Each motor of a small quadcopter needs a mount that joins it to a thin arm standing on edge. The datum is the centre of the motor's base. Motors have M2 screws on circles of 12 to 16 mm, at 45 degrees to the arm, with heads 3.5 mm across below. A shaft clip 6 mm across stands 0.8 mm proud, and the 3 mm shaft ends 2.5 mm down. The arm is 4 mm thick. Its upper edge lies 1 mm below the datum, with a seat 14.4 mm long at 3 mm below, and a 2.7 mm cross hole at 8 mm below. A tie 3 mm thick lies against one side's underside, 3 mm below the datum, and has a notch 4.9 mm wide reaching 6.1 mm from the arm's middle. Thrust is 14 N upward, at up to 30,000 rpm. Make 4,000 a year.

A thin fork with a thread in it needs a strong alloy, so this is milled from 7075-T6 and anodised.

The pad is 3 mm thick, so it fills the seat and lifts the motor 1 mm clear of the arm. Four lobes, 5.6 mm wide, point at 45 degrees. Each has a 2.2 mm slot from radius 6 to 8 mm, which covers both screw circles. Between the lobes the pad narrows, which lets it fit the seat. A recess 7 mm wide and 1 mm deep clears the clip, and a 4.6 mm hole clears the shaft.

Two cheeks straddle the arm with 0.1 mm of play. One is drilled and the other tapped M2.5; at 2.5 mm thick it gives one diameter of thread. They are only 4.6 mm wide. On the 12 mm circle a motor screw sits 4.24 mm along the arm, so its head passes the cheek by 4.24 - 1.75 - 2.3 = 0.19 mm.

The model, in CadQuery:

```python
"""Motor mount."""

import cadquery as cq

ARM_ANGLE = 45
M2_CLEAR = 2.2
LEAD_IN = 0.3
SLIP = 0.1  # play between two cut faces
ARM_T = 4
SEAT_Z = 19.5  # the arm's seat; this, CROSS_Z and PAD_Z are heights above the ground, but the model has z = 0 at the motor's base
CROSS_Z = 14.5
CROSS_D = 2.5
CROSS_CLEAR = 2.7
PAD_T = 3
PAD_Z = SEAT_Z + PAD_T
PAD_SPAN, LOBE_W = 21.5, 5.6
LOBE_R, WAIST_R = 1.8, 5.5
PAD_CHAMFER = 0.6
MOTOR_CIRCLES = (12, 16)  # the slots' ends; standard M2 motor bases 12 x 12 (size 2004) and 12 x 16 (size 1806), measured across the shaft
CLIP_RECESS_D, CLIP_RECESS_DEPTH = 7, 1
SHAFT_HOLE_D = 4.6
SHAFT_HOLE_DEPTH = PAD_T + 0.3
FORK_GAP = ARM_T + SLIP  # set to each lot of sheet, so that the cross screw closes it within the cheeks' spring
FORK_T = CROSS_D
FORK_W, FORK_R = 4.6, 2  # M2 button and cap heads, to 3.8 across, pass it on the smallest motor circle
FORK_OUT = FORK_GAP / 2 + FORK_T
FORK_DROP = PAD_Z - CROSS_Z


def motor_pad():
    """Four lobes, at 45 degrees to the arm."""
    base = cq.Workplane("XY", origin=(0, 0, -PAD_T))
    waist = cq.selectors.BoxSelector((-LOBE_W, -LOBE_W, -PAD_T), (LOBE_W, LOBE_W, 0))
    return (
        base.box(PAD_SPAN, LOBE_W, PAD_T, centered=(True, True, False))
        .union(base.box(LOBE_W, PAD_SPAN, PAD_T, centered=(True, True, False)))
        .edges("|Z")
        .edges(waist)
        .fillet(WAIST_R)
        .edges("|Z and (>X or <X or >Y or <Y)")
        .fillet(LOBE_R)
        .rotate((0, 0, 0), (0, 0, 1), ARM_ANGLE)
        .faces("|Z")
        .edges()
        .chamfer(PAD_CHAMFER)
    )


fork_end = -FORK_DROP - FORK_W / 2
mouth = FORK_GAP / 2 + LEAD_IN
gap = (
    cq.Workplane("YZ")
    .polyline(
        [
            (-mouth, fork_end),
            (mouth, fork_end),
            (FORK_GAP / 2, fork_end + LEAD_IN),
            (FORK_GAP / 2, -PAD_T),
            (-FORK_GAP / 2, -PAD_T),
            (-FORK_GAP / 2, fork_end + LEAD_IN),
        ]
    )
    .close()
    .extrude(FORK_W / 2, both=True)
)
# the fork straddles the arm: its +y cheek is drilled, its -y cheek tapped
fork = (
    cq.Workplane("XY", origin=(0, 0, fork_end))
    .box(FORK_W, 2 * FORK_OUT, -PAD_T - fork_end, centered=(True, True, False))
    .edges("|Y and <Z")
    .fillet(FORK_R)
    .cut(gap)
)

result = (
    motor_pad()
    .union(fork)
    .copyWorkplane(cq.Workplane("ZX", origin=(0, FORK_OUT, -FORK_DROP)))
    .cskHole(CROSS_CLEAR, CROSS_CLEAR + 2 * LEAD_IN, 90, FORK_OUT)
    .copyWorkplane(cq.Workplane("XZ", origin=(0, -FORK_OUT, -FORK_DROP)))
    .hole(CROSS_D, FORK_OUT)
    # the four slots for the motor's screws
    .copyWorkplane(cq.Workplane("XY"))
    .polarArray(sum(MOTOR_CIRCLES) / 4, ARM_ANGLE, 360, 4)
    .slot2D((MOTOR_CIRCLES[1] - MOTOR_CIRCLES[0]) / 2 + M2_CLEAR, M2_CLEAR)
    .cutBlind(-PAD_T)
    .copyWorkplane(cq.Workplane("XY"))
    .cboreHole(SHAFT_HOLE_D, CLIP_RECESS_D, CLIP_RECESS_DEPTH, SHAFT_HOLE_DEPTH)
)
```
